Two of these carry the ends of a pool robot's rear brush in a bay that is open below, and the brush must come out downward. Measured along the brush's axis from the face where the bearing bush's flange seats, outward to the robot's side: the bush is 18.4 mm across, tapers to 18.2 mm over 12 mm and continues to 27 mm, and the bay's side plate begins at 14.9 mm. The plate has a slot, open below, that clears the bush by about 0.5 mm, and clear holes for 4.2 mm screws 20 mm to either side of the axis and 4 mm above it. If the brush jams, its drive pushes on the bush's outer end with about 320 N. It works in sandy, chlorinated water; 120,000 a year.

The holder is a bearing eye between two screw bosses, moulded in PBT with 30% glass for stiffness.

The eye is 24 mm across outside and follows the bush's taper with 0.08 mm of interference on the diameter, so the bush presses in and stays. It stops about 1 mm short of the side plate; only the two bosses touch, which gives the holder a definite seat. A 2.5 mm web ties eye and bosses together.

The screws come in from outside the robot and are 40 mm apart. With these out and the drive's gear off, brush and both holders drop from the bay together.

The weak point is a jam: 320 N acts 12 mm beyond the face that the bosses stand on and tries to tip the holder. A sideways push then brings the bush against the slot after about 0.5 mm, and the plate helps to carry it.

CAD program (FreeCAD, mm):

```python
"""Brush holder. A bearing eye with two screw bosses"""

import math
import FreeCAD as App
import Part
from FreeCAD import Vector

WALL = 2.5
DRAFT = 0.6
PILOT = 1.65
BOSS = 4.2
LUG_TOP = 3.45
LARGE_TEETH = 39
TRACK_PITCH = 10
LARGE_R = LARGE_TEETH * TRACK_PITCH / math.tau
LARGE = (161, LARGE_R + LUG_TOP)
MODULE = 2
PINION_TEETH = 12
RING_TEETH = 48
MESH = MODULE * (RING_TEETH - PINION_TEETH) / 2
SCRUB_ANGLE = -60


def polar(centre, r, angle):
    return (centre[0] + r * math.cos(math.radians(angle)), centre[1] + r * math.sin(math.radians(angle)))


SCRUB = polar(LARGE, MESH, SCRUB_ANGLE)
EAR_X = 145.6
HOLDER_X = 131
HOLDER_SCREWS = [(-20, 4), (20, 4)]


def symmetric(half):
    return [*half, *[(-x, y) for x, y in reversed(half) if x]]


def prism(points, z0, z1):
    """A polygon extruded from z0 to z1."""
    corners = [Vector(x, y, z0) for x, y in points]
    return Part.Face(Part.makePolygon(corners + corners[:1])).extrude(Vector(0, 0, z1 - z0))


def turned(profile, at=(0, 0)):
    corners = [Vector(x, 0, z) for x, z in profile]
    face = Part.Face(Part.makePolygon(corners + corners[:1]))
    return face.revolve(Vector(0, 0, 0), Vector(0, 0, 1), 360).translated(Vector(*at, 0))


def post(r, z0, z1, at=(0, 0), draft=DRAFT):
    """A round boss of radius r at z0, narrowing toward z1."""
    height = z1 - z0
    return Part.makeCone(r, r - height * math.tan(math.radians(draft)), height, Vector(*at, z0))


def pilot(z0, z1, at=(0, 0), r=PILOT):
    """The hole for a thread-forming screw that enters at z0, with its lead-in."""
    way = math.copysign(1, z1 - z0)
    return turned(
        [
            (0, z0 - way), (r + 0.5, z0 - way), (r + 0.5, z0), (r + 0.03, z0 + 0.6 * way), (r + 0.03 - 0.009 * abs(z1 - z0), z1),
            (0, z1),
        ],
        at,
    )


HOLDER_L = EAR_X + 0.0095 * (77 - SCRUB[1] - HOLDER_SCREWS[0][1] - BOSS) - HOLDER_X

holder = turned([(9.5, 0), (12, 0), (11.8, HOLDER_L - 1), (9.02, HOLDER_L - 1), (9.15, 0.4)])

plate = prism(symmetric([(10, -8), (26, 0), (26, 10), (10, 12)]), 0, WALL)
# the upright edges at both ends
ends = [e for e in plate.Edges if abs(e.CenterOfMass.x) > 25 and abs(e.CenterOfMass.z - WALL / 2) < 0.01]
plate = plate.makeFillet(5, ends)
plate = plate.cut(Part.makeCylinder(11, 5, Vector(0, 0, -1)))
holder = holder.fuse(plate).removeSplitter()

for at in HOLDER_SCREWS:
    holder = holder.fuse(post(BOSS + 0.1, 1, HOLDER_L, at)).removeSplitter()
    holder = holder.cut(pilot(HOLDER_L, 1.5, at))

result = holder.removeSplitter()
Part.show(result)
```
